The sides of a raised floor tile are cut board and laminate, which chip when the tile is lifted out and put back. Each side needs a protective facing, four to a tile and 80,000 a year. The bare panel is 598.6 mm square at its top face, and its sides lean inward by 4 degrees going down. Board and laminate together are 37.5 mm high; below them lies a 0.5 mm steel sheet that must be the only thing resting on the pedestals. The finished tile is to be 599.8 mm square at the top, glue included. Neighbouring tiles stand 0.2 mm away, and the material must be flame-retardant.

There is 0.6 mm a side for facing and glue. I divide it into 0.5 mm of flame-retardant ABS and 0.1 mm of hot melt. ABS is tough enough for knocks and extrudes as a flat tape of constant thickness.

The band is 37.5 mm high along the slope. Its foot ends about 0.6 mm above the tile's underside, so it cannot lift the steel off a pedestal.

It is 599.3 mm long at the top, one band thickness less than the tile, and narrows with the panel to 594.1 mm at the foot. Each band covers the end of one neighbour and butts against the other. All four are then identical, and no mitres are needed.

The tape is sawn long and wide, glued on and trimmed flush, so the saw cut needs no accuracy, save at one end on each tile. The bands go on in turn round the tile, each over the trimmed end of the one before. The last band also butts against the first, which is already in place, so that end cannot be trimmed after gluing. It is cut cleanly to the 4 degree slope beforehand and pushed up against the first band; a square cut would leave a gap of 2.6 mm at the top. The first band's end at that corner stays long until the last band is on.

The model, in FreeCAD:

```python
"""Edge band. Flat tape, trimmed flush with the laminate and the foot of the core; each laps the end of one neighbour."""

import math

import FreeCAD as App
import Part
from FreeCAD import Vector

GRID, JOINT = 600, 0.2  # the joint keeps the tile free between its neighbours
TILE = GRID - JOINT
UNDERCUT = 4  # degrees, so that the tile lifts clear of its neighbours
CORE_T = 36
LAMINATE_T = 1.5
BAND_T = 0.5
BAND_H = CORE_T + LAMINATE_T  # ends above the steel, so that it never bears on a pedestal

top = (TILE - BAND_T) / 2
foot = top - BAND_H * math.tan(math.radians(UNDERCUT))

outline = Part.makePolygon([
    Vector(-top, 0, 0),
    Vector(-foot, 0, -BAND_H),
    Vector(foot, 0, -BAND_H),
    Vector(top, 0, 0),
    Vector(-top, 0, 0),
])
band = Part.Face(outline).extrude(Vector(0, BAND_T, 0))

result = band
Part.show(result)
```
